A wire-braided coolant hose needs its outermost layer, 200,000 a year.

- It keeps moisture and chafing off the steel, and locks the wires in place. The braid carries the pressure.
- Beneath it is an EPDM tube, 15.5 mm outside. Round that lies a braid of 0.55 mm brass-plated wires, between 14.8 and 17.6 mm diameter, with small gaps through to the tube.
- No air may remain along the wires, where water could creep.
- From the hose's stepped end, the braid runs from 14 to 86 mm. At least its first 10 mm must stay visible, and at least 50 mm must be covered. All layers end flush at 86 mm.
- A crimp ferrule that takes 18.9 to 20.3 mm grips the outside.
- Steel trays rub past it: keep at least 0.8 mm over the wires.
- Surroundings: rack air, with coolant inside at up to 60 °C.

To leave no air along the wires, this layer has to be formed in place. I extrude it uncured onto the braid under vacuum, which draws the air out of the weave, so that the rubber flows through the gaps to the tube. EPDM is the natural choice, because it cures together with the EPDM beneath. A rubber-to-metal cement bonds it to the plated wires.

Its bore is therefore the tube's outside, 15.5 mm, and not the top of the braid. The section is a plain ring, and the wires take their own room in it.

I set the outside at 19.6 mm, the middle of the ferrule's range, with 0.7 mm to spare either way. That puts (19.6 − 17.6) / 2 = 1.0 mm over the wire crests. At 18.9 mm only 0.65 mm would remain, too little for the trays.

The length is 58 mm, ending flush with the braid, so 14 mm of braid stays in view.

CAD program (CadQuery, mm):

```python
"""Cover. It runs along +X from its own end at X = 0, which lies 28 mm from the hose's stepped end."""

import cadquery as cq

LENGTH = 86.0  # all three layers are cut flush at the far end
STEP = 14.0
TUBE_OD = 15.5  # also the cover's bore: its rubber fills the weave and meets the tube
COVER_OD = 19.6  # for a DN 12.5 compact crimp ferrule, 18.9 to 20.3
BRAID_LENGTH = LENGTH - STEP
COVER_LENGTH = BRAID_LENGTH - STEP

# A plain section from the tube outward: the room that the embedded wires take is not cut out of it
cover = (
    cq.Workplane("YZ")
    .circle(COVER_OD / 2)
    .circle(TUBE_OD / 2)
    .extrude(COVER_LENGTH)
)

result = cover
```
